A round suction pad needs a replaceable seal between its metal body and the steel sheet that it lifts.

- The body's edge is a disc 244 mm in diameter and 6 mm thick. On top of it stands a ridge with a 223 mm outside diameter.
- The seal goes on and off by hand, without screws or glue.
- It must first touch and seal on sheet that is bowed or up to 12° out of line. The pad swivels that far on a ball joint.
- Once vacuum is drawn, the work must rest firmly with its face 5 mm below the disc's underside, and vacuum must still reach the outer lip.
- An unloaded pad presses on the work with up to 4.4 kN.
- On the work it may spread to 320 mm at most.
- Surfaces are oily. 1,000 a year.

Two jobs pull apart: a soft lip to find the surface, and a firm rest to carry the force. One NBR ring does both, and NBR stands the oil.

The skirt is about 5 mm thick and tapers at the lip to a 2 mm edge, 304 mm across when free and 19 mm below the rest, so it touches first. Vacuum then lays it flat, which carries its edge to about 320 mm: the whole allowance. Before the mould is cut, bring the free lip in to 300 mm by moving its whole tip 2 mm inward (`FREE_LIP_D` = 300), which keeps the 2 mm edge; it then spreads to about 317 mm. The rest is a flat bead under the disc's edge, about 10 mm wide. At 4.4 kN it carries about 0.6 MPa. Eight notches, 8 mm wide and 2 mm deep, lead the vacuum past it to the lip.

The groove is 4.2 mm wide for the 6 mm disc, so the disc springs the cheeks 1.8 mm apart and they grip it. The rest then stands 5.9 mm below the disc; at 4.4 kN, NBR of 50 Shore A gives by about 0.8 mm, which brings the work to about 5 mm. The collar's 226 mm bore stretches 8% to pass over the disc and clears the ridge by 1.5 mm. Compression moulding suits 1,000 a year; the groove needs a loose core.

The part in CadQuery (millimetres):

```python
"""Pad seal. Z points up; the disc's underside is at z = 14 and the face of the rest at z = 9."""

import cadquery as cq

RIM_D = 244
RIM_Z = 14
RIM_T = 6
RING_D = 258
RING_BORE = 226
RING_TOP = 26
FREE_LIP_D, FREE_LIP_DROP = 304, 10  # the free lip hangs this far below z = 0; the vacuum spreads it
BEAD_D, BEAD_Z, LIP_W, LIP_T = 220, 9, 5, 2  # the sheet comes to rest on this bead
NOTCHES, NOTCH_W, NOTCH_DEPTH = 8, 8, 2  # lead the vacuum past the bead, out to the lip
RIM_SQUEEZE = 0.9  # the disc springs each cheek of the groove outward by this much
GROOVE_BOTTOM, GROOVE_TOP = RIM_Z + RIM_SQUEEZE, RIM_Z + RIM_T - RIM_SQUEEZE
SEAL_COLLAR = [(RING_BORE / 2, GROOVE_TOP), (RING_BORE / 2 + 0.5, RING_TOP), (RING_D / 2, RING_TOP), (RING_D / 2 + 1, RIM_Z + 3)]
SEAL_BEAD = [(RING_D / 2 - 1, RIM_Z - 3), (RIM_D / 2 + 1, BEAD_Z), (BEAD_D / 2 + 0.5, BEAD_Z), (BEAD_D / 2, GROOVE_BOTTOM)]
SEAL_GROOVE = [(RIM_D / 2, GROOVE_BOTTOM), (RIM_D / 2, GROOVE_TOP)]
lip_d = FREE_LIP_D
drop = FREE_LIP_DROP

lip = [(lip_d / 2, LIP_T - drop), (lip_d / 2, -drop), (lip_d / 2 - LIP_W, -drop)]
section = cq.Sketch().polygon([*SEAL_COLLAR, *lip, *SEAL_BEAD, *SEAL_GROOVE, SEAL_COLLAR[0]])
for x, z in SEAL_COLLAR[1:] + SEAL_BEAD[:3]:
    section = section.vertices(cq.selectors.NearestToPointSelector((x, z, 0))).fillet(2).reset()
seal = cq.Workplane("XZ").placeSketch(section).revolve(360, (0, 0, 0), (0, 1, 0))

notches = (
    cq.Workplane("XY")
    .polarArray(BEAD_D / 2 - 1, 180 / NOTCHES, 360, NOTCHES)
    .rect((RING_D - BEAD_D) / 2, NOTCH_W, centered=(False, True))
    .extrude(BEAD_Z + NOTCH_DEPTH)
)

result = seal.cut(notches)
```
